Rear half of a toy robot's pelvis, which joins two swinging legs to the torso. Datum: middle of the hip axis; x left, y up, z forward; mm.

The front half meets it at z = 0; its 5.2 bosses for 2.6 screws from behind end at z = 2, at (0, −7) and (±9, 21.5). Clamped between them is a 5 mm hip shaft along x. The hips turn on it; their 9 mm trunnions pass freely through the side walls, with flanges at x = ±17.8 and ±19.6; the hips start at x = ±20.1. A 4 mm pin, on which the legs' links hang, crosses at y = 3, z = −18. Prongs of the front half, at x = ±10.2 to ±12.6 and y = 2.5 to 5.8, reach back over the shaft and keep the pin there. Foot wires pass beside it.

A rocker, 3.6 thick, turns on upright 4 mm stubs at y = 13.5, ±3.7 long. Behind it two springs, 4.2 inside, at x = ±10, reach back to z = −21.4 and push with up to 25 N each.

The torso's floor, y = 21 to 22.6 at z = −7, rises backwards from there by its 0.75° of draft, which makes 0.23 at z = −24.5. It has an opening 39.6 wide that ends at z = −23.1. It brings 5 N, and more in a fall. 100,000 a year.

Everything here lies on or behind the seam, so this half is a deep box that opens forwards and closes over it all from behind. It has no top, since the foot wires come down there from the torso. It is injection moulded in ABS with 1.6 mm walls and draws along z. Under the lower screw's well the wall thins to 0.6 mm at the rear face.

The springs set the depth: their seats at −21.4 plus the wall make 23 mm. Short pegs centre the springs. The box is 39 mm wide, which leaves 0.6 mm to each hip.

The rocker stubs lie in half-round seats that the front half closes. The shaft's seats here end 0.6 mm above its axis, to let the 4 mm pin and the prongs past, so the front half alone holds the shaft down. The trunnions have 0.25 mm of room all round, since the shaft carries the hips. The rocker's two bearing ribs, one above it and one below, are long, so an upright rib behind the rocker ties them together. The 4 mm pin slides back along slots in the side walls to its seat; the same slots let the wires out.

The torso's floor is held between lips at the rear with 0.05 mm of play, and the lower lips bear its weight. At the sides it runs between flanges that stand 0.1 to 0.3 mm above it and 0.2 to 0.8 mm below it. The lower ones reach out to x = ±44, and take a share of the load only when a fall bends the floor down to them.

CAD program (CadQuery, mm):

```python
"""Pelvis back."""

import math
import cadquery as cq

SHOULDER_Z = 288.5
HIP_Z = 211
WALL = 1.6
RIB_DRAFT = 0.75
CLEAR = 2.8
WELL, TUBE, WELL_FLOOR, NEST = 5.3, 7.4, 2, 0.8
PATTERN_PLAY = 0.4  # more room at all screws of a pattern but the one that locates, since two mouldings shrink unlike between them
WAIST = -56.5
PIVOT_Y, LINK_Y, LINK_RISE = -7, 11, 3  # the hip and ankle axes; the link's pins behind and above them
LINK_SPAN = LINK_Y - PIVOT_Y
HIP_SHAFT = (5, 96)
HIP_PIN = (4, 84)
RUN, SNUG = 0.1, 0.05  # on the diameter, where a pin turns and where it only locates
PELVIS_HALF, PELVIS_TOP = 19.5, 25.5
PELVIS_DEEP, PELVIS_RAKE = 23, 1.5  # behind, where its underside rises clear of the thighs
PELVIS = [(-PELVIS_HALF, -8, 2), (0, -14.5, 40), (PELVIS_HALF, -8, 2), (PELVIS_HALF, PELVIS_TOP, 0), (-PELVIS_HALF, PELVIS_TOP, 0)]
PELVIS_SCREWS = [(0, -7, 2), (-9, 21.5, 2), (9, 21.5, 2)]
TRUNNION = 9
SHAFT_JAW = (10.2, 12.6)
ROCKER_Y = 13.5
ROCKER_T = 3.6
ROCKER_PIN = 4
ROCKER_SPRING_X = 10
ROCKER_HALF = 7.1
LEDGE = (2.5, 1.5, 1.4)


def lean(length, draft):
    return abs(length) * math.tan(math.radians(draft))


def outline(points, z=0, inset=0):
    """A closed wire through the counterclockwise corners (x, y, radius) of a convex shape, moved in by inset."""
    spots = [cq.Vector(x, y, z) for x, y, _ in points]
    corners = []
    for k, (_, _, radius) in enumerate(points):
        a = (spots[k] - spots[k - 1]).normalized()
        b = (spots[(k + 1) % len(spots)] - spots[k]).normalized()
        spot = spots[k] + cq.Vector(0, 0, 1).cross(a + b) * (inset / (1 + a.dot(b)))
        if radius:
            r = max(radius - inset, 0.1)
            reach = r * math.tan(a.getAngle(b) / 2)
            corners.append((spot - a * reach, spot + (b - a).normalized() * (math.hypot(r, reach) - r), spot + b * reach))
        else:
            corners.append((spot,))
    edges = []
    for here, after in zip(corners, corners[1:] + corners[:1]):
        if len(here) == 3:
            edges.append(cq.Edge.makeThreePointArc(*here))
        edges.append(cq.Edge.makeLine(here[-1], after[0]))
    return cq.Wire.assembleEdges(edges)


def tiers(*levels):
    """Straight flanks from one outline to the next, each (points, z) or (points, z, inset)."""
    return cq.Solid.makeLoft([outline(*level) for level in levels], True)


def slab(x0, x1, y0, y1, z0, z1, draft, r=0):
    """A block from z0 to z1. It narrows on the way by its draft, or widens if that is negative."""
    points = [(x0, y0, r), (x1, y0, r), (x1, y1, r), (x0, y1, r)]
    return tiers((points, z0), (points, z1, lean(z1 - z0, draft)))


def rod(d, z0, z1, at=(0, 0), draft=RIB_DRAFT):
    """A round boss or pin, d across at z0."""
    start = cq.Location(cq.Plane(origin=(*at, z0), xDir=(0.8, 0.6, 0), normal=(0, 0, z1 - z0)))
    height = abs(z1 - z0)
    if draft:
        return cq.Solid.makeCone(d / 2, d / 2 - lean(height, draft), height).moved(start)
    return cq.Solid.makeCylinder(d / 2, height).moved(start)


def shaft(d, a, b):
    """A cylinder between two points."""
    along = cq.Vector(*b) - cq.Vector(*a)
    return cq.Solid.makeCylinder(d / 2, along.Length, cq.Vector(*a), along)


FAR = 60  # beyond any shell


def rib(x0, x1, y0, y1, tip=0):
    """A rib that runs from its tip, near the seam, into the shell."""
    return slab(min(x0, x1), max(x0, x1), y0, y1, -tip, -FAR, -RIB_DRAFT)


def pelvis_body(inset=0):
    start, end = 0.5 * (inset > 0), inset - PELVIS_DEEP
    seam, face = ([(x, y + (3 * inset if y > 0 else rake), r) for x, y, r in PELVIS] for rake in (0, PELVIS_RAKE))
    return tiers((seam, start, inset), (face, end, inset + lean(end - start, RIB_DRAFT)))


floor, face = SHOULDER_Z + WAIST - HIP_Z, -PELVIS_DEEP  # the torso's floor runs between flanges at the sides and lips at the ends
rise = lean(face - PIVOT_Y - LEDGE[1], RIB_DRAFT)
lips = floor + rise - SNUG - LEDGE[2], floor + WALL + rise + SNUG
bearings = [rib(-5, 5, y - 0.7, y + 0.7) for y in (ROCKER_Y - ROCKER_T / 2 - 1.1, ROCKER_Y + ROCKER_T / 2 + 1.1)]
r, (near, far), top = HIP_SHAFT[0] / 2, SHAFT_JAW, LINK_RISE + HIP_PIN[0] / 2
jaws = [rib(s * near, s * far, -r - 2, top - HIP_PIN[0] - 0.4) for s in (-1, 1)]  # they clamp the hip shaft
posts = [rod(TUBE, z + NEST, -FAR, (x, y), -RIB_DRAFT) for x, y, z in PELVIS_SCREWS]
fittings = [
    *posts,
    slab(-4, 4, -24, PELVIS_SCREWS[0][1] + 4, 0, -FAR, -RIB_DRAFT, 3.9),  # tied to the wall
    *bearings,
    *jaws,
    rib(-0.6, 0.6, ROCKER_Y - 2.9, ROCKER_Y + 2.9, ROCKER_HALF + 1),  # stiffens the long bearings
]

pelvis = cq.Workplane(obj=pelvis_body())
for s in (-1, 1):
    for x, y in ((44, floor - 1.75), (23, floor + WALL + 0.2)):
        pelvis = pelvis.union(slab(*sorted((s * 18.5, s * x)), y, y + 1.4, 0, face + 2.5, RIB_DRAFT))
    for y in lips:
        pelvis = pelvis.union(slab(*sorted((s * 14, s * 18)), y, y + LEDGE[2], face + 0.5, face - LEDGE[1], 0))

# Cores the half shell out and leaves its bosses and ribs standing, also where they reach past the seam
room = cq.Workplane(obj=pelvis_body(WALL))
for fitting in fittings:
    room = room.cut(fitting)
pelvis = pelvis.cut(room)
past = cq.Workplane("XY").box(400, 400, FAR, centered=(True, True, False))
for post in posts:
    pelvis = pelvis.union(past.intersect(cq.Workplane(obj=post)))

w = (HIP_PIN[0] + SNUG) / 2
for s in (-1, 1):
    pelvis = pelvis.union(rod(3.8, face + 1, face + WALL + 3, (s * ROCKER_SPRING_X, ROCKER_Y), 6))  # spring seats
for s in (-1, 1):
    pelvis = pelvis.cut(slab(*sorted((s * 16, s * 25)), LINK_RISE - w, LINK_RISE + w, -LINK_SPAN, 0.5, -0.6))  # the foot's wires share these slots

# The first nest locates; the next is a slot that points at it, and the other is free
datum = PELVIS_SCREWS[0]
for n, (x, y, z) in enumerate(PELVIS_SCREWS):
    play = PATTERN_PLAY * (n > 0)
    if n == 1:
        angle = math.degrees(math.atan2(y - datum[1], x - datum[0]))
        socket = cq.Workplane("XY", origin=(x, y, z)).slot2D(WELL + play, WELL, angle).extrude(1)
    else:
        socket = cq.Workplane(obj=rod(WELL + play, z, z + 1, (x, y), 0))
    pelvis = (
        pelvis.cut(rod(WELL, z - WELL_FLOOR, -FAR, (x, y), -RIB_DRAFT))
        .cut(rod(CLEAR + play, z + 0.1, z - 3, (x, y), 0))
        .cut(socket)
    )

pelvis = pelvis.cut(shaft(HIP_PIN[0] + SNUG, (-30, LINK_RISE, -LINK_SPAN), (30, LINK_RISE, -LINK_SPAN)))
pelvis = pelvis.cut(shaft(2 * r, (-15, 0, 0), (15, 0, 0)))
for s in (-1, 1):
    pelvis = pelvis.cut(shaft(TRUNNION + 0.5, (s * 16, 0, 0), (s * 25, 0, 0)))
pelvis = pelvis.cut(shaft(ROCKER_PIN + RUN, (0, 9, 0), (0, 18, 0)))

result = pelvis
```
